This piece closes the bottom of a vertical air cylinder and guides its ram. The datum is the 16 mm piston rod's axis, at the face where the barrel's foot sits.

- Barrel 40 mm across, held by an M35 × 1.5 plug that enters 14 mm below the datum and seals with an O-ring.
- Guide rod 16 mm, 41 mm in front, in two ball bushes 28 × 37 mm; tipping moment 25 N m.
- Absorber M18 × 1.5, 76 mm in front; allow 1,000 N.
- Its end switch: M3, 116 mm in front, 19 mm up.
- Rail face 23 mm behind: two M6 at ±12 mm, 25 mm down; switch M3 at 12 mm, 80 down.
- On the left: G1/4 air port 22 mm down; locking pin 6 mm, 77 mm down, its cylinder on a face 26 mm out with two M3: 4.5 mm behind the axis at 67 mm down, and 4.5 mm in front at 87 mm down.
- The ram's plate rises to 101 mm below the datum.
- Air to 0.8 MPa. 600 a year.

Cylinder cover, guide housing and absorber mount must keep their axes parallel, so they are one piece. Sand-cast A356 gives the outside with little to cut away, though the bores take some 40% of the metal, and the pattern suits 600 a year. The mould parts through the rods' plane, with 1.5 degrees of draft.

Both rods' bores are drilled through from the top; the bush's seat follows from below. The body is 129 mm high and ends 4 mm above the ram's plate. That height puts the ball bushes' centres 84 mm apart, so 25 N m loads them with about 300 N. A circlip outside each keeps them in, and a spacer sleeve 46.9 mm long keeps them apart, as the bore has no shoulder. About 6 mm of metal remains between the guide bore's circlip groove and the barrel's seat. The 2.5 mm oil hole is 32 mm below the datum, midway between the bushes; from 56 mm down it would end against the lower bush's closed shell and oil nothing. The spacer covers the hole's mouth and can turn, so its designer is asked for a groove 4 mm wide and 1 mm deep round the middle of its outside, with a 3 mm hole through the groove's floor. The oil then reaches the guide rod, which carries it into both bushes.

The piston rod runs in a pressed-in bush below a lip seal. The barrel stands 32 mm deep in its seat, which supports it sideways. The absorber's ear is 31 mm high and about 29 wide; 1,000 N at 17 mm from the guide boss gives about 4 MPa.

The model, in build123d:

```python
"""Lower bracket. The main cylinder's rod cover, with the guide rod's bushes and the absorber's ear. The brief's datum is at z = 147, on the z axis; the front is -y."""

import math
from build123d import *

DRAFT = 1.5
BARREL_D = 40
BARREL_Z = (147, 749)
SPIGOT = 14
SPIGOT_THREAD = 35
FOOT_PORT_Z = 125
RAIL_Y = (23, 31)
RAIL_FOOT_Z = 122
RAIL_FOOT_X = 12
BRACKET_Z, BRACKET_R, GUIDE_BOSS_R, EAR_Z, SHELF_Y = (50, 179), 25, 18, (135, 166), -124
SEAL_Z = 107
SEAL_D = 24
SEAL_H = 5
BUSH_D = 26
LATCH_Z = 70
GUIDE_Y = -41
BALL_BUSH = (16, 28, 37)
BALL_BUSH_SUNK = 4
ABSORBER_Y = -76
ABSORBER_D = 18
DOWN_SWITCH_Y = -116
UP_SWITCH_X = 12
OIL_HOLE_Z = 115  # between the ball bushes, at the groove round their spacer
G8, G4 = 9.728, 13.157  # G1/8 and G1/4, ISO 228
PITCH = {3: 0.5, 4: 0.7, 5: 0.8, 6: 1, 8: 1.25, 10: 1.5, 12: 1.75, G8: 0.907, G4: 1.337, 14: 1.5, 16: 1.5, 18: 1.5, 20: 1, 26: 1.5, 35: 1.5}
CLEAR = {3: 3.4, 4: 4.5, 5: 5.5, 6: 6.6, 8: 9}
GROOVE = {26: (27.2, 1.3), 28: (29.4, 1.3), 62: (65, 2.15)}  # for bore circlips, DIN 472
X, Y, Z = Vector(1, 0, 0), Vector(0, 1, 0), Vector(0, 0, 1)
CUT, KEEP = Mode.SUBTRACT, Mode.INTERSECT
UP = (Align.CENTER, Align.CENTER, Align.MIN)


def slope(degrees):
    return math.tan(math.radians(degrees))


def at(point, way=Z, across=None):
    """The place whose z points along way."""
    return Plane(tuple(point), x_dir=across, z_dir=way).location


def outline(points, plane=Plane.XY):
    """A closed figure through corners (u, v) or (u, v, radius)."""
    with BuildSketch(plane) as figure:
        with BuildLine():
            Polyline(*[p[:2] for p in points], close=True)
        make_face()
        for u, v, radius in [p for p in points if len(p) == 3]:
            fillet(figure.vertices().sort_by_distance((u, v, 0))[0], radius)
    return figure.sketch


def block(xs, ys, zs, mode=Mode.ADD):
    with Locations((sum(xs) / 2, sum(ys) / 2, sum(zs) / 2)):
        Box(abs(xs[1] - xs[0]), abs(ys[1] - ys[0]), abs(zs[1] - zs[0]), mode=mode)


def boss(point, way, d, length, mode=Mode.ADD):
    with Locations(at(point, way)):
        Cylinder(d / 2, length, align=UP, mode=mode)


def hole(point, way, d, depth):
    boss(point, way, d, depth, CUT)


def sunk(point, way, d, mouth):
    """A 90 degree countersink or lead-in."""
    with Locations(at(point, way)):
        Cone(mouth / 2, d / 2, (mouth - d) / 2, align=UP, mode=CUT)


def lead_in(point, way, d, mouth):
    """A 30 degree cone that eases a seal into its bore."""
    with Locations(at(point, way)):
        Cone(mouth / 2, d / 2, (mouth - d) / 2 / slope(30), align=UP, mode=CUT)


def seat(point, way, d, depth):
    hole(point, way, d, depth)
    sunk(point, way, d, d + 1)


def tapped(point, way, d, depth, pitch=None):
    """A blind thread, and its core hole three pitches further."""
    pitch = pitch or PITCH[d]
    hole(point, way, d, depth)
    hole(point, way, round(d - pitch, 1), depth + 3 * pitch)


SEAL_LAND, LAND_MOUTH, THREAD_END = 3, SPIGOT_THREAD + 1.2, 10  # down the M35 plug: O-ring, thread, then a plain nose


def bracket_plan():
    """As cast, with stock on the back."""
    back = RAIL_Y[0] + 2
    with BuildSketch() as plan:
        Circle(BRACKET_R)
        add(outline([(-BRACKET_R, 0), (BRACKET_R, 0), (BRACKET_R - 2, back, 4), (0, back + 0.7), (2 - BRACKET_R, back, 4)]))
        with Locations((0, GUIDE_Y)):
            Circle(GUIDE_BOSS_R)
        with Locations((0, GUIDE_Y / 2)):
            Rectangle(2 * GUIDE_BOSS_R - 5, -GUIDE_Y)
        fillet([v for v in plan.vertices() if abs(abs(v.X) - GUIDE_BOSS_R + 2.5) < 0.01], 4)
    return plan.sketch


def bracket_blank(stock=0):
    """The casting; the mould parts at x = 0, and its stock has draft from there."""

    def between(low, high):
        """All between two heights, thickest at the parting."""
        lean = 30 * slope(DRAFT)
        return outline([(-30, low), (0, low - lean), (30, low), (30, high), (0, high + lean), (-30, high)], Plane.XZ)

    with BuildPart() as bracket:
        for plan, low, high in ((bracket_plan(), BRACKET_Z[0] - stock, BRACKET_Z[1] + stock),
                                (outline([(-15, GUIDE_Y), (-14.5, ABSORBER_Y - 15, 14), (14.5, ABSORBER_Y - 15, 14), (15, GUIDE_Y)]), EAR_Z[0] - 1, EAR_Z[1] + stock),
                                (outline([(-13, ABSORBER_Y), (-8, SHELF_Y - 3, 7), (8, SHELF_Y - 3, 7), (13, ABSORBER_Y)]), EAR_Z[1] - 9, EAR_Z[1] + stock)):
            with BuildPart():
                extrude(plan, 200, dir=Z)
                extrude(between(low, high), 200, both=True, mode=KEEP)
        flare = []  # the ear flares up into the shelf
        for out, z, r in ((1, EAR_Z[0] + 1, 12), (23, EAR_Z[1] - 7, 10)):
            with BuildSketch(Plane.XY.offset(z)) as section, Locations((0, ABSORBER_Y - out)):
                Circle(r)
            flare.append(section.sketch)
        loft(flare, ruled=True)
        extrude(outline([(-9, FOOT_PORT_Z - 11, 8), (11, FOOT_PORT_Z - 11, 8), (11, FOOT_PORT_Z + 11, 8), (-9, FOOT_PORT_Z + 11, 8)], Plane.YZ.offset(-18)), BRACKET_R - 17 + stock, dir=-X, taper=3)
        extrude(outline([(-11, 55, 3), (11, 55, 3), (11, 97, 3), (-11, 97, 3)], Plane.YZ.offset(-18)), BRACKET_R - 17 + stock, dir=-X, taper=3)  # pad of the latch
        extrude(outline([(-36, 53, 2), (-19, 53, 2), (-19, 66, 2), (-36, 66, 2)], Plane.YZ.offset(-10)), 10, dir=-X, taper=3)
    return bracket.part


PAD_X, LATCH_SCREWS = -BRACKET_R - 1, [(4.5, 10), (-4.5, -10)]
OIL_WAY = (X + Y).normalized()
OIL_HOLE = Vector(0, GUIDE_Y, OIL_HOLE_Z) - OIL_WAY * GUIDE_BOSS_R

low, high = BRACKET_Z
with BuildPart() as bracket:
    add(bracket_blank())
    block((-30, 30), (SHELF_Y - 10, RAIL_Y[0]), (low, high), KEEP)
    with BuildSketch(Plane.XY.offset(EAR_Z[1])):
        with Locations((0, GUIDE_Y)):
            Rectangle(40, 100, align=(Align.CENTER, Align.MAX))
            Circle(GUIDE_BOSS_R + 0.05, mode=CUT)
            Rectangle(40, 16, mode=CUT)
    extrude(amount=2, mode=CUT)  # the ear's top
    hole((0, ABSORBER_Y, EAR_Z[0]), -Z, 32, 3)  # seat of the lock nut
    seat((0, 0, high), -Z, BARREL_D + 0.1, high - BARREL_Z[0])
    hole((0, 0, BARREL_Z[0]), -Z, SPIGOT_THREAD + 0.2, SEAL_LAND)
    lead_in((0, 0, BARREL_Z[0]), -Z, SPIGOT_THREAD + 0.2, LAND_MOUTH)  # for the plug's O-ring
    hole((0, 0, BARREL_Z[0]), -Z, SPIGOT_THREAD, THREAD_END + 1)
    hole((0, 0, BARREL_Z[0]), -Z, SPIGOT_THREAD - PITCH[SPIGOT_THREAD], SPIGOT)
    hole((0, 0, high), -Z, 19, high - low)
    hole((0, 0, SEAL_Z), Z, SEAL_D, SEAL_H + 1)
    lead_in((0, 0, SEAL_Z), Z, SEAL_D, SEAL_D + 1.2)
    seat((0, 0, low), Z, BUSH_D, SEAL_Z - low)
    for z, way in ((low, Z), (high, -Z)):
        seat((0, GUIDE_Y, z), way, BALL_BUSH[1], high - low)
        hole(Vector(0, GUIDE_Y, z) + way * BALL_BUSH_SUNK, -way, *GROOVE[BALL_BUSH[1]])
    hole((0, ABSORBER_Y, EAR_Z[0]), Z, ABSORBER_D, EAR_Z[1] - EAR_Z[0])
    hole((0, DOWN_SWITCH_Y, EAR_Z[1]), -Z, 3, 10)
    hole((PAD_X, 0, FOOT_PORT_Z), X, G4, 9)
    hole((PAD_X, 0, FOOT_PORT_Z), X, 11.8, -PAD_X - 5)
    hole((PAD_X, 0, LATCH_Z), X, CLEAR[6], -PAD_X - 5)
    for y, z in LATCH_SCREWS:
        tapped((PAD_X, y, LATCH_Z + z), X, 3, 7)
    for side in (-1, 1):
        tapped((side * RAIL_FOOT_X, RAIL_Y[0], RAIL_FOOT_Z), -Y, 6, 10)
    tapped((UP_SWITCH_X, RAIL_Y[0], low + 17), -Y, 3, 6)
    hole(OIL_HOLE - OIL_WAY, OIL_WAY, 2.5, 7)

result = bracket.part
```
